- Job: a cross member at the back of an outdoor air bay. It backs the seam between two rear panels and stops air from slipping under a condenser.
- Datum: x from the middle, y from the indoor face toward outdoors, z from the floor.
- Panels meet at z 575. Each has a row of M4 screws 11 from the seam, at x 0 and ±302, into standoffs (hole 7.1). Each row has a foam strip 14 wide that bears on plane y 476.8.
- The condenser stands from y 393 to 465. Its end plates reach down to z 597.5, its fins to z 600. Beyond x -335 and 313 only the end plates' flanges, at y 463.5 to 465, come so low. It is already in place when this part goes in from behind.
- The opening between the side walls' lips is 746 wide.
- A cleat on each wall has its top at z 595.5, with slots for 3.2 rivets at x ±363, y 428 and 444. The slots are cut 3.3 wide, then powder coated.
- Rain and air from -30 to +55 °C.
- 2,000 a year.

One folded strip can be both the sealing face and the shelf under the coil. I use 1.5 mm galvanised steel, laser cut, bent and powder coated.

The upright face runs from z 552 to 597. The two foam strips cover 557 to 593, so both bear fully on it. Six 7.1 holes take the standoffs. A 22 lip at the foot stiffens the face against the foam's push.

From the top edge a shelf runs forward to y 393, under the coil's whole depth. It lies 0.5 below the coil's end plates and 3 below its fins, which leaves little way for air and still lets the rail slide in.

The rail is 742 long and passes the 746 opening with 2 to spare at each end. Its four rivet holes are plain 3.5 rounds, since the cleats' slots already take up the scatter in the shell's width. Cut at 3.3 they would be too tight: 0.06 to 0.08 of powder on the wall would leave 3.14 to 3.18 for a 3.2 rivet. At 3.5 it leaves 3.34 to 3.38. The cleats' slots, cut 3.3 wide, are too tight under their powder, and the rivets won't pass them. I ask the cleats' designer to cut them 3.5 wide too.

CAD program (build123d, mm):

```python
"""Rear rail. It is riveted in under the condenser, which has gone in with its lines."""

import math
from build123d import *

T = 1.5
T_HEAVY = 2
T_REAR = 1.2
TAB = 22  # lip at the foot
RIVET, RIVET_PLAY = 3.2, 0.1
RIVET_HOLE = RIVET + RIVET_PLAY + 0.2  # the powder takes 0.12 to 0.16 of it
WIDTH = 800
DEPTH = 480
SEAL_GAP = 2
SEAL_STOP = 7.1
X_SHELL = WIDTH / 2 - T_HEAVY
Y_REAR = DEPTH - T_REAR - SEAL_GAP
X_OPEN = X_SHELL - 25  # edge of the sides' lips
CROSS_SCREWS = (-302, 0, 302)
ROW_IN = 11
Z_OUTLET = 575
RAIL_ROWS = (Z_OUTLET - ROW_IN, Z_OUTLET + ROW_IN)
Z_REAR_RAIL, REAR_RAIL_H = 552, 45
Z_SHELF = Z_REAR_RAIL + REAR_RAIL_H
Y_RAIL_CLEAT = 436
RAIL_RIVETS = (-8, 8)
X_REAR_RAIL = X_OPEN - 2
COIL_DEPTH = 72
X_COIL_SCREW = 363
Y_COND = 465
CUT = Mode.SUBTRACT


def at_x(x):
    return Plane.YZ.offset(x)


def at_y(y):
    """Sketches lie in x and z; a positive extrusion runs indoors."""
    return Plane.XZ.offset(-y)


def at_z(z):
    return Plane.XY.offset(z)


def bent_line(points, radii):
    """Straights through the points, with an arc at each corner."""
    points = [Vector(p) for p in points]
    edges, last = [], points[0]
    for a, b, c, r in zip(points, points[1:], points[2:], radii):
        back, on = (a - b).normalized(), (c - b).normalized()
        half = math.radians(back.get_angle(on)) / 2
        start, end = b + back * (r / math.tan(half)), b + on * (r / math.tan(half))
        crown = b + (back + on).normalized() * (r / math.sin(half) - r)
        edges += [Edge.make_line(last, start), Edge.make_three_point_arc(start, crown, end)]
        last = end
    return [*edges, Edge.make_line(last, points[-1])]


def folded(plane, points, t=T, radius=None):
    """Section of a folded sheet: the points follow one face, and the metal lies to their left."""
    radius = radius or t
    near = [Vector(p) for p in points]
    ways = [(b - a).normalized() for a, b in zip(near, near[1:])]
    lefts = [Vector(-w.Y, w.X) for w in (ways[0], *ways, ways[-1])]
    far = [p + (a + b) * (t / (1 + a.dot(b))) for p, a, b in zip(near, lefts, lefts[1:])]
    outside = [a.cross(b).Z > 0 for a, b in zip(ways, ways[1:])]
    edges = bent_line(near, [radius + t * o for o in outside]) + bent_line(far, [radius + t * (not o) for o in outside])
    with BuildSketch(plane) as section:
        make_face([*edges, Edge.make_line(near[0], far[0]), Edge.make_line(near[-1], far[-1])])
    return section.sketch


def circles(plane, d, centres=((0, 0),)):
    with BuildSketch(plane) as sketch:
        with Locations(*centres):
            Circle(d / 2)
    return sketch.sketch


def rows(*levels):
    return [(x, z) for z in levels for x in CROSS_SCREWS]


def pairs(x, levels):
    return [(side * x, z) for side in (-1, 1) for z in levels]


SHELF_RIVETS = pairs(X_COIL_SCREW, [Y_RAIL_CLEAT + y for y in RAIL_RIVETS])

with BuildPart() as rail:
    extrude(folded(at_x(0), [(Y_REAR - TAB, Z_REAR_RAIL), (Y_REAR, Z_REAR_RAIL), (Y_REAR, Z_SHELF), (Y_COND - COIL_DEPTH, Z_SHELF)]), X_REAR_RAIL, both=True)
    extrude(circles(at_y(Y_REAR), SEAL_STOP, rows(*RAIL_ROWS)), T, mode=CUT)
    extrude(circles(at_z(Z_SHELF), RIVET_HOLE, SHELF_RIVETS), -T, mode=CUT)

result = rail.part
```
